- Carries a 6 kg load along an air slide. Datum: the drive tube's axis, at the carriage's mid-length.
- Load: four M4 screws, 40 mm along by 65 across. The load must pass over locknuts that reach 16.4 mm above the axis.
- Guides: two 10 mm rods, 29 mm to either side and 4 mm below the axis, each with two 10 × 17 × 26 ball bushings end to end.
- Drive: a magnet cartridge round the tube, 27.5 mm in diameter and 43.5 long with its shims. It pushes with up to 185 N and must float 0.2 mm sideways.
- Stops meet the ends at ±28.5 mm, 28 mm to either side and 9.5 above the axis, with about 200 N. Hardened 5 × 5 rollers take the contact.
- A 4 × 2 × 2 sensor magnet faces sideways at mid-length, 7 mm above the axis.
- Room: bed 18 mm below, sensor rail 42 mm to the side.
- 3,000 yearly.

Everything long in this part runs one way, so it is sawn from an extruded 6061 bar. The three bores are cut right through in one set-up, which keeps the rods' bushings parallel, and the part is anodised.

The section is 82 × 33.5 mm. Its load face stands 17 mm above the axis, 0.6 mm over the locknuts. The underside clears the bed by 1.5 mm and the sides clear the rail by 1 mm. Two flutes from the die split the load face into three lands.

The centre bore is 28 mm, so the cartridge floats 0.25 mm a side. Circlip grooves of 29.4 mm take its thrust and leave 1.8 mm of wall below. The 17 mm bushing bores have grooves 52.2 mm apart for 52 mm of bushings.

The M4 holes are drilled 9 mm deep and stay 3.6 mm clear of the bushing bores. Flat-bottomed 5.1 mm holes, 5 mm deep, set the rollers flush. A slot 2.2 mm deep sinks the sensor magnet.

The part in OpenSCAD (millimetres):

```openscad
// Carriage. The origin is on the tube's axis at mid-length; x runs along the stroke, y points down
// and z points to the sensor's side.

$fn = 96;
eps = 0.01;

rod_y = 4;
rod_z = 29;
stop_y = -9.5;
stop_z = 28;
// places in an end face, as [y, z]
centre = [0, 0];
guide_at = [rod_y, rod_z];
air_at = [rod_y, -rod_z];
absorber_at = [stop_y, stop_z];
stop_at = [stop_y, -stop_z];
edge = 0.3;
burr = 0.2;
M4 = [4, 0.7];
carriage_l = 57;
carriage_w = 82;
table_y = -17;
belly_y = 16.5;  // plain underside
carriage_corner = 1.5;
flute_z = 16;
flute_w = 13.5;
flute_deep = 0.8;
load_pitch = [40, 65];  // four M4
load_tap = 7.5;
load_drill = 9;
stack_bore = 28;
bush_d = 17;
// grooves: diameter, width, inset from the end face
stack_groove = [29.4, 1.3, 5.5];
bush_groove = [17.8, 1.1, 1.3];
striker_l = 5;
striker_hole = 5.1;
sensor_l = 4;
sensor_slot = [2.5, 2.2];
sensor_y = -7;

// The tap drill of a thread.
function core(thread) = thread[0] - thread[1];

// Places a cutter at [y, z] in the end face, with z pointing out of it.
module on_end(at) {
    translate([carriage_l / 2, at[0], at[1]])
        rotate([0, 90, 0])
            children();
}

// A blind hole down from z = 0.
module hole(d, depth) {
    translate([0, 0, -depth])
        cylinder(d = d, h = depth + eps);
}

// A 90 degree countersink that widens the mouth of a hole.
module countersink(d, mouth = edge) {
    r = d / 2 + mouth;
    translate([0, 0, -r])
        cylinder(r1 = 0, r2 = r + eps, h = r + eps);
}

module tapped(thread, depth, drilled) {
    hole(thread[0], depth);
    hole(core(thread), drilled);
}

// A turned diameter from z upward.
module step(d, z, length) {
    translate([0, 0, z])
        cylinder(d = d, h = length);
}

// The extruded outline: two flutes leave three lands on the load face.
module carriage_section() {
    depth = belly_y - table_y;
    difference() {
        translate([(table_y + belly_y) / 2, 0])
            hull() {
                square([depth - 2 * carriage_corner, carriage_w], center = true);
                square([depth, carriage_w - 2 * carriage_corner], center = true);
            }
        for (z = [flute_z, -flute_z])
            translate([table_y, z])
                polygon([
                    [-eps, -flute_w / 2 - eps],
                    [flute_deep, -flute_w / 2 + flute_deep],
                    [flute_deep, flute_w / 2 - flute_deep],
                    [-eps, flute_w / 2 + eps]
                ]);
    }
}

difference() {
    rotate([90, 0, 90])
        linear_extrude(height = carriage_l, center = true)
            carriage_section();

    // both ends alike
    for (side = [0, 1])
        mirror([side, 0, 0]) {
            for (bore = [[centre, stack_bore, stack_groove],
                         [guide_at, bush_d, bush_groove],
                         [air_at, bush_d, bush_groove]]) {
                d = bore[1];
                groove = bore[2];
                on_end(bore[0]) {
                    hole(d, carriage_l / 2 + eps);
                    countersink(d);
                    step(groove[0], -groove[2] - groove[1], groove[1]);
                }
            }
            for (at = [absorber_at, stop_at])
                on_end(at)
                    hole(striker_hole, striker_l);
        }

    // load face
    for (x = [-1, 1], z = [-1, 1])
        translate([x * load_pitch[0] / 2, table_y, z * load_pitch[1] / 2])
            rotate([90, 0, 0]) {
                tapped(M4, load_tap, load_drill);
                countersink(M4[0], burr);
            }

    // sensor slot
    translate([0, sensor_y, carriage_w / 2 - sensor_slot[1]])
        linear_extrude(height = sensor_slot[1] + eps)
            hull()
                for (x = [-1, 1])
                    translate([x * sensor_l / 2, 0])
                        circle(d = sensor_slot[0]);
}
```
